Design the carrier that hangs one battery between the two frame rails of a mobile robot. The battery measures 307 x 169 x 211 mm and weighs 29 kg; it is lowered in from above, with its long side across the robot. The rails are 40 mm wide with 6 mm corner radii, and their middles are 370 mm apart. The battery's underside must lie 96.5 mm below the rails' top faces. Each rail has M6 threads in its top, one level with the battery's middle and one 60 mm ahead of it. A separate hold-down strap, 30 mm wide, lies on the carrier and shares the middle screws. The robot rolls over pipe joints and concrete in damp air. Ten carriers a year are needed.

The battery has to hang low between rails that can only be screwed from above, so one strip of 2 mm DC01 is folded into a hat shape. Its ears lie on the rails, its sides drop between them, and its floor carries the battery. Laser cutting and folding need no tools for ten a year, and powder coating keeps off the damp.

Inside, the tray is 318 mm wide, which leaves 5.5 mm on each side of the battery. Outside, its 322 mm leave 4 mm to each rail. Lips at the front and rear stand 22 mm high and 174 mm apart inside, so the battery can't slide along the robot.

Each ear carries 142 N and bends over the rail's rounded edge, about 11 mm from the side wall. Over a length of 168 mm that gives 14 MPa, so jolts of several times the weight are harmless. The four screw holes are 6.6 mm, and the middle two also take the strap.

The part in CadQuery (millimetres):

```python
"""Battery tray. z = 0 is the underside of its floor, so the rails' top faces lie at z = 98.5; -Y is ahead."""

import cadquery as cq

sheet = 2  # the tray's thickness; its folds have an inner radius of the same size
wheel_d = 200
axle_z = wheel_d / 2
block_height = 36.5
pad_t = 10
rail_h = 80
rail_x = 185
rail_z = axle_z + block_height + pad_t
frame_top = rail_z + rail_h
battery_z = 130
tray_width = 322
tray_length = 178
tray_lip = 22
tray_screw_y = 60
clearance = {3: 3.4, 4: 4.5, 5: 5.5, 6: 6.6, 8: 9, 10: 11}

tray_drop, tray_reach = frame_top - battery_z + sheet, rail_x + 15
tray_holes = [(s * rail_x, k * tray_screw_y) for s in (-1, 1) for k in (-1, 0)]

half = tray_width / 2
hanger = (
    cq.Workplane("XZ")
    .polyline([
        (-tray_reach, tray_drop),
        (-half, tray_drop),
        (-half, 0),
        (half, 0),
        (half, tray_drop),
        (tray_reach, tray_drop),
        (tray_reach, tray_drop + sheet),
        (half - sheet, tray_drop + sheet),
        (half - sheet, sheet),
        (-half + sheet, sheet),
        (-half + sheet, tray_drop + sheet),
        (-tray_reach, tray_drop + sheet),
    ])
    .close()
    .extrude(tray_length / 2 - 5, both=True)
    .edges("|Y")
    .filter(lambda e: abs(e.Center().x) < half + 1 and sheet / 2 < e.Center().z < tray_drop + sheet / 2)
    .fillet(sheet)
    .edges("|Y")
    .filter(lambda e: abs(e.Center().x) < half + 1 and not sheet / 2 < e.Center().z < tray_drop + sheet / 2)
    .fillet(2 * sheet)
)

lip_y = tray_length / 2
channel = (
    cq.Workplane("YZ")
    .polyline([
        (-lip_y, tray_lip),
        (-lip_y, 0),
        (lip_y, 0),
        (lip_y, tray_lip),
        (lip_y - sheet, tray_lip),
        (lip_y - sheet, sheet),
        (-lip_y + sheet, sheet),
        (-lip_y + sheet, tray_lip),
    ])
    .close()
    .extrude(half - 20, both=True)
    .edges("|X")
    .filter(lambda e: abs(e.Center().z - sheet) < 0.1)
    .fillet(sheet)
    .edges("|X")
    .filter(lambda e: abs(e.Center().z) < 0.1)
    .fillet(2 * sheet)
)

screw_holes = (
    cq.Workplane("XY", origin=(0, 0, tray_drop))
    .pushPoints(tray_holes)
    .circle(clearance[6] / 2)
    .extrude(sheet)
)

tray = hanger.union(channel).cut(screw_holes)

result = tray
```
